- 9,000 a year: body of a small wrist joint, far out on a robot arm.
- Datum: where the joint's axis crosses the side port's; plus is toward the cover.
- Reducer: 70 mm across, below −11.5 mm with its seal plate, eight M3 on a 64 mm circle.
- Stator: 50 mm across, −6 to +8 mm. Bearing: 27 mm outside, +13.5 to +17.5 mm.
- Brake: 4 mm pin at radius 29 mm, 116° from the port; solenoid seat +25 mm.
- Board: underside at +33.1 mm, three M3 at radius 30 mm, at 52°, 180° and −52°.
- Cover: on a plane through +27 mm, tilted 21°, higher at the port.
- Next link: a 62.93 mm spigot enters to 47.65 mm from the joint's axis; its collar stops at 57.15 mm. Eight radial M3 at 51.65 mm, the first 22.5° from a 3 mm pin at 54.95 mm, on the port's minus side.
- Output, on the minus side: the link that the reducer turns has a 70 mm lip, which reaches up to −37.5 mm; a rubber band round it closes the seam up to −39.6 mm.
- Cables: the motor's leads come out at −90°. A cable clip faces the port, seated 30.5 mm from the joint's axis; its M2.5 screw stands at +11.5 mm, 6 mm off the port's axis toward −90°.
- 28 N m peak; weight counts; dust and splashes.

Low weight far out on the arm, many inner features and 9,000 pieces a year point to a thin aluminium die casting, A380, machined only at its seats.

The barrel is 77 mm outside, about 3.5 mm thick round the 70.04 mm reducer bore. A 6 mm web takes the reducer's eight screws. The stator and bearing bores follow on the same axis from the same side.

The side port ends in a lip, 70 mm outside and 63 mm inside, that slips over the neighbour's spigot with 0.07 mm of play. Its 3.5 mm wall is thick enough to sink the M3 heads flush. At 28 N m the worst of eight screws takes about 4 × 28 / (8 × 0.063) = 222 N. A notch in the lip's end receives the pin, so the link goes on in one position only.

Three posts, ribbed to the motor's sleeve, carry the board; their tops are faced to one height.

The part in build123d (millimetres):

```python
"""Wrist housing."""

import math
from functools import cache
from build123d import *

PITCH = {2: 0.4, 2.5: 0.45, 3: 0.5, 4: 0.7, 5: 0.8, 6: 1, 8: 1.25}
CLEAR = {2.5: 2.9, 3: 3.4, 4: 4.5, 5: 5.5, 6: 6.6, 8: 9}
SLIP = 0.04
PRESS = 0.02
BOND = 0.05
STOCK, DRAFT = 0.5, 1.5  # die castings
POST_D = 6  # posts for board and cap
LEAD_ANGLE, LEAD_HOLE, LEAD_DEPTH = -90, 10, 6
STAR = 1.5
PIN_D = 4
PIN_LEN = 9
PIN_HEAD_T = 2.3
SPRING_FITTED = 7
SOLENOID_EARS = 9.5
BOARD = 1.6
DISC = 0.8
ENCODER_GAP = 0.5
KEY_D = 3
KEY_LEN = 6
NOTCH_DEPTH = 4.2
ARM_THREAD, POST_THREAD, EAR_THREAD = 8.2, 7.5, 6  # depths of tapped holes
CLIP_REACH = 6
CLIP_THREAD = 5
CLIP_BOSS = 9


class Joint:
    """Origin: where the port's axis (+x) crosses the joint's. The output looks to -z, the cap to +z. Heights follow from the stack."""

    def __init_subclass__(s):
        s.skirt = s.gap - s.low
        s.floor = s.web_z + s.web
        s.gear_thread = s.web + 3
        s.stack_z = s.web_z + s.coil + 1.5
        s.roof = s.stack_z + s.stack + s.coil + 1.5
        s.deck = s.roof + 3.5
        s.boss_z = s.roof + s.rear[2] + 1.3
        s.front_z = s.spline_z - 1 - s.front[2]
        s.clip_z = s.boss_z + 0.5
        s.star_z = s.clip_z + s.clip + s.washer
        s.wave_z = s.star_z + STAR + s.washer
        s.clip2_z = s.wave_z + s.wave
        s.shaft_top = s.clip2_z + s.clip + 3
        s.shaft_end, s.disc_bore = s.shaft_top - DISC, s.rear[0] - 0.1
        s.ring_z, s.ring_bore = s.shaft_top + ENCODER_GAP, s.tube_d - 1
        s.pin_z = s.star_z - 0.5 - PIN_HEAD_T
        s.solenoid_z = s.star_z + 3.5
        s.board_z = s.shaft_top + 4
        s.cap_seat = s.board_z + BOARD + s.standoff
        s.tie_x, s.tie_z = s.sleeve + 2.5, s.deck - 5.5


class Small(Joint):
    """The three wrists."""
    name, flanged = "Small", False
    r, neck, inside = 38.5, 37.5, 35.8
    low, port, gap, pale = 46.5, 48.15, 7, 2.7
    rim, slant = 27, 21
    top, taper, round_tall, round_short = 58, 1.5, 13, 10
    lip_d, lip_len, spigot, play = 70, 9, 63, 0.07
    port_floor = 22.5
    m, seam_n, seam_screw = 3, 8, 10
    gear_d, gear_pcd, gear_n, gear_screw = 70, 64, 8, 25  # strain wave reducer of size 14
    spline_d, spline_pcd, spline_n, spline_screw, race_d, hat_d = 50, 44, 8, 12, 54, 35.6
    spline_z, race_z, hat_z = -37, -30, -13.5
    web_z, web = -11.5, 6
    motor_d, stack, coil, air_d, rotor_bore, sleeve = 50, 14, 4, 35, 26, 28
    front, rear, seal = (17, 26, 5), (20, 27, 4), (20, 28, 4)  # bearings 6803 and 6704, lip seal
    bore, cam_d, cam_flats, brake_flats = 14, 19, 17.6, 18.4
    tube_d, tube_bore, hub_d, hub_z = 13, 10, 20, -50
    clip, groove, clip_w, washer, washer_d, wave = 1.2, 19, 2.6, 1, 28, 0.9
    star_r, lug_r, lug_root, pin_r, brake_angle = 14, 16, 6, 29, 116
    clutch, clutch_newtons, clutch_free = (0.35, 3), 70, 1.5  # the star slips at 0.2 N m, 20 at the joint
    disc_d, ring_d = 36, 22
    post_r, posts = 30, (52, 180, -52)
    board_r, eye, standoff, bus_d = 34, 10, 12, 2.4
    rated, peak = 11, 28  # the reducer's limits; with 5 kg in all on the flange, the first wrist holds 10.5 N m at most
    peak_amps = 4.4  # at 0.095 N m an ampere, through a gear that passes on 66%


class Root(Small):
    """The forearm's seam at the elbow, which bears the elbow's torque in bending."""
    seam_n = 2 * Small.seam_n  # the clocking pin takes one of these places


ARM_PCD = 103
ARM_N = 12
ARM_PILOT, ARM_PILOT_LEN, ARM_PIN_ANGLE, ARM_PIN_OUT = 96, 4, 105, 2.5
ON = (Align.CENTER, Align.CENTER, Align.MIN)
UNDER = (Align.CENTER, Align.CENTER, Align.MAX)
CUT = Mode.SUBTRACT
ALONG_X = Rot(0, 90, 0)


def sin(angle):
    return math.sin(math.radians(angle))


def cos(angle):
    return math.cos(math.radians(angle))


def tan(angle):
    return math.tan(math.radians(angle))


def around(r, angle, z=0):
    return (r * cos(angle), r * sin(angle), z)


def spaced(n, between=False):
    """n angles all round; between: half a step on."""
    return [360 / n * (k + between / 2) for k in range(n)]


def radial(r, angle, z):
    """A place on a cylinder whose z looks outward."""
    return Rot(0, 0, angle) * Pos(r, 0, z) * ALONG_X


def section(points):
    """Half section of a turned piece from (radius, z); a third number chamfers that corner, or rounds it if negative."""
    with BuildSketch() as sketch:
        Polygon(*[p[:2] for p in points], align=None)
        for r, z, size in [p for p in points if len(p) == 3]:
            (chamfer if size > 0 else fillet)(sketch.vertices().sort_by_distance((r, z))[0], abs(size))
    return Plane.XZ * sketch.face()


def turned(points):
    with BuildPart() as piece:
        revolve(section(points), Axis.Z)
    return piece.part


def drill(places, d, depth):
    """Holes along -z of each place, in the piece that is being built."""
    with Locations(*places):
        Cylinder(d / 2, depth, align=UNDER, mode=CUT)


def tapped_hole(m, depth):
    """Along +z: the thread, and the tap drill's run-out and point."""
    r, end = (m - PITCH[m]) / 2, depth + 3 * PITCH[m]
    return turned([(0, 0), (m / 2, 0), (m / 2, depth), (r, depth), (r, end), (0, end + r * tan(31))])


def closed_curve(points):
    return Wire([Edge.make_spline(points, periodic=True, parameters=list(range(len(points) + 1)))])


def lip_stock(s):
    """The lip as cast, on its shoulder at z = 0."""
    return turned([(0, 0), (s.neck - 0.3, 0), (s.lip_d / 2 + STOCK, STOCK), (s.lip_d / 2 + STOCK, s.lip_len + STOCK), (0, s.lip_len + STOCK)])


def lip_corners(s, z=0):
    """A finished lip on a shoulder at z, from the outside in."""
    return [(s.lip_d / 2, z), (s.lip_d / 2, z + s.lip_len), (s.spigot / 2, z + s.lip_len, 0.5), (s.spigot / 2, z - 1.5)]


def lip_waste(s):
    return turned([(0, s.lip_len + 2), (s.r + 2, s.lip_len + 2), (s.r + 2, 0), *lip_corners(s), (0, -1.5)][::-1])


def seam_angles(s):
    """Where the screws stand, from the clocking pin."""
    return spaced(s.seam_n)[1:] if s is Root else spaced(s.seam_n, True)


def pierce_lip(s, at):
    """Countersunk radial holes, and the notch for the clocking pin."""
    with Locations(*[at * radial(s.lip_d / 2 + 1, a, s.gap / 2) for a in seam_angles(s)]):
        Cylinder(CLEAR[s.m] / 2, 7, align=UNDER, mode=CUT)
        Cone(0.12 * s.m, 1.12 * s.m + 1, s.m + 1, align=UNDER, rotation=(0, 0, 45), mode=CUT)
    with Locations(at * Pos((s.lip_d + s.spigot) / 4, 0, s.lip_len)):
        Box(7, KEY_D + 0.1, NOTCH_DEPTH, align=UNDER, mode=CUT)


def rim_plane(s, lift=0):
    return Plane((0, 0, s.rim + lift), x_dir=(cos(s.slant), 0, sin(s.slant)), z_dir=(-sin(s.slant), 0, cos(s.slant)))


def port_place(s):
    return Pos(s.port, 0, 0) * ALONG_X


def flared_port(s):
    """The port's neck, which flares out until it runs into the barrel."""
    turns = range(-70, 290, 10)

    def point(turn, t):
        c, n = cos(turn), sin(turn)
        flare = min(s.neck + 0.1 + n * n * (2.2 + 0.8 * s.r * (c * n) ** 2), (s.r - 0.35) / max(abs(c), 0.01))
        root = Vector(math.sqrt((s.r - 0.3) ** 2 - (flare * c) ** 2), flare * c, flare * n)
        crease = Vector(math.sqrt(s.r**2 - (s.neck * c) ** 2), s.neck * c, s.neck * n)
        return root * (1 - t) ** 2 + crease * 2 * t * (1 - t) + Vector(s.port, s.neck * c, s.neck * n) * t * t

    hoops = [closed_curve([point(turn, k / 5) for turn in turns]) for k in range(6)]
    heart = closed_curve([Vector(0, 9 * cos(turn), 9 * sin(turn)) for turn in turns])
    return Solid(Shell([Face(heart), *Shell.make_loft([heart, hoops[0]], True).faces(), *Shell.make_loft(hoops).faces(), Face(hoops[-1])])).fix()


@cache
def housing_skin(s):
    """The outside as cast."""
    with BuildPart() as skin:
        Cylinder(s.r, 4 * s.r, rotation=(0, 0, 170))
        add(flared_port(s))
        split(bisect_by=rim_plane(s), keep=Keep.BOTTOM)
        split(bisect_by=Plane.XY.offset(s.skirt - STOCK), keep=Keep.TOP)
        with Locations(port_place(s)):
            add(turned([(0, 0), (s.neck - 0.3, 0), (s.neck - 1, STOCK), (0, STOCK)]) if s.flanged else lip_stock(s))
    return skin.part


def lead_window(s):
    return around(s.sleeve - 3, LEAD_ANGLE, s.deck)


def solenoid_ears(s, z):
    return [Rot(0, 0, s.brake_angle) * Pos(s.pin_r, y, z) for y in (SOLENOID_EARS, -SOLENOID_EARS)]


def clip_seat(s):
    """On a boss of the motor's sleeve, facing the port; the clip's loop lies on y = 0."""
    return Pos(s.tie_x, -CLIP_REACH, s.tie_z) * ALONG_X * Rot(0, 0, 90)


@cache
def motor_sleeve(s):
    """What stands on the web under the cap, as cast: the motor's sleeve, the bearing's boss, and posts for board, brake and cable clip"""
    posts = [((0, 0), 2 * s.sleeve, s.deck), ((0, 0), s.rear[1] + 7, s.boss_z), (around(s.pin_r, s.brake_angle), 2 * PIN_D, s.pin_z - 0.3)]
    posts += [(around(s.post_r, a), POST_D, s.board_z + STOCK) for a in s.posts] + [((s.sleeve - 1, -CLIP_REACH, 0), CLIP_BOSS, s.deck - 0.5)]
    posts += [(tuple(at.position), 5, s.solenoid_z) for at in solenoid_ears(s, 0)]
    with BuildPart() as sleeve:
        for at, d, top in posts:
            high = top - s.floor + 1
            with Locations((at[0], at[1], top)):
                Cone(d / 2 + high * tan(1), d / 2, high, align=UNDER)
        with BuildSketch(Plane.XY.offset(s.floor - 1)):
            for (x, y, _), d, _ in posts[2:]:
                with Locations(Pos(x, y) * Rot(0, 0, math.degrees(math.atan2(y, x)))):
                    Rectangle(math.hypot(x, y) - s.sleeve + 2, d + 0.4, align=(Align.MAX, Align.CENTER))
        extrude(amount=s.deck - s.floor, taper=1)  # ribs tie the posts to the sleeve
    return sleeve.part


def cap_well(s):
    """The room from the web up through the rim."""
    return turned([(0, s.floor), (s.inside - 0.9, s.floor, -1), (s.inside + 0.3, s.top), (0, s.top)])


@cache
def port_core(s):
    """The port's room; it opens into the well above the web, which is the wires' way."""
    r, deep = (s.neck - 4.5 if s.flanged else s.spigot / 2 - 0.7), s.port - s.port_floor
    with BuildPart() as core:
        with Locations(port_place(s) * Pos(0, 0, -deep)):
            Cone(r - deep * tan(DRAFT), r + 25 * tan(DRAFT), deep + 25, align=ON)
        if s.flanged:
            with BuildSketch(Plane(port_place(s)).offset(-deep)):
                with PolarLocations(ARM_PCD / 2, ARM_N):
                    SlotCenterToCenter(3, 8.6)
                with Locations(around(ARM_PCD / 2, ARM_PIN_ANGLE)):
                    Circle(4.3)
            extrude(amount=deep + 25, taper=0.65, mode=CUT)  # ribs for the upper arm's screws, pilot and pin
        with Locations((0, 0, s.floor)):
            Cylinder(s.r, s.r, align=UNDER, rotation=(0, 0, 180), mode=CUT)
        add(cap_well(s), rotation=(0, 0, 180), mode=CUT)
    return core.part


def housing_bores(s):
    """Diameter and end of each bore, from the skirt inward: relief, reducer, stator, windings, bearing, shaft."""
    return [(s.gear_d + 1, s.race_z - 1), (s.gear_d + SLIP, s.web_z), (s.motor_d + BOND, s.stack_z + s.stack), (s.motor_d - 2, s.roof),
            (s.rear[1] + 0.02, s.roof + s.rear[2]), (s.rear[1] - 2, s.boss_z + 0.3)]


s = Small

with BuildPart() as piece:
    add(housing_skin(s))
    add(cap_well(s), rotation=(0, 0, 180), mode=CUT)
    add(port_core(s), mode=CUT)
    add(motor_sleeve(s))
    drill([(0, 0, s.skirt)], 4 * s.r, 2)
    for d, end in housing_bores(s):
        drill([Pos(0, 0, end) * Rot(0, 0, 180)], d, end - s.skirt)
    with Locations((0, 0, s.race_z - 1)):
        Cone(s.gear_d / 2 + 0.5, s.gear_d / 2 - 0.5, 1, align=ON, mode=CUT)  # lead-in for the reducer
    with Locations((0, 0, s.web_z)):
        Cone(s.motor_d / 2 + 0.5, s.motor_d / 2 - 0.5, 1, align=ON, mode=CUT)  # lead-in for the stator
    with Locations((0, 0, s.web_z)), PolarLocations(s.gear_pcd / 2, s.gear_n, 180 / s.gear_n):
        add(tapped_hole(s.m, s.gear_thread), mode=CUT)
    drill([around(s.post_r, a, s.board_z + 1) for a in s.posts], POST_D + 1, 1)  # faced: they set the encoders' gaps
    drill([around(s.post_r, a, s.board_z) for a in s.posts], 3, POST_THREAD)
    drill(solenoid_ears(s, s.solenoid_z), 2.5, EAR_THREAD)
    drill([around(s.pin_r, s.brake_angle, s.pin_z)], PIN_D - 0.2, PIN_LEN + SPRING_FITTED)
    drill([around(s.pin_r, s.brake_angle, s.pin_z)], PIN_D, PIN_LEN + 1)
    drill([lead_window(s)], LEAD_HOLE, LEAD_DEPTH)
    drill([clip_seat(s) * Pos(0, 0, 2)], 20, 2)
    drill([clip_seat(s)], 2.5, CLIP_THREAD)
    if s.flanged:
        drill([port_place(s) * Pos(0, 0, 2)], 2 * s.r, 2)
        drill([port_place(s)], ARM_PILOT, ARM_PILOT_LEN + 0.5)
        with Locations(port_place(s)):
            Cone(ARM_PILOT / 2 - 0.5, ARM_PILOT / 2 + 0.5, 1, align=UNDER, mode=CUT)  # lead-in for the upper arm
        drill([port_place(s) * Pos(*around(ARM_PCD / 2, ARM_PIN_ANGLE))], KEY_D - PRESS, KEY_LEN - ARM_PIN_OUT + 0.3)
        drill([port_place(s) * Pos(*around(ARM_PCD / 2, a)) for a in spaced(ARM_N)], 4, ARM_THREAD)
    else:
        with Locations(port_place(s)):
            add(lip_waste(s), mode=CUT)
        pierce_lip(s, port_place(s))

result = piece.part
```
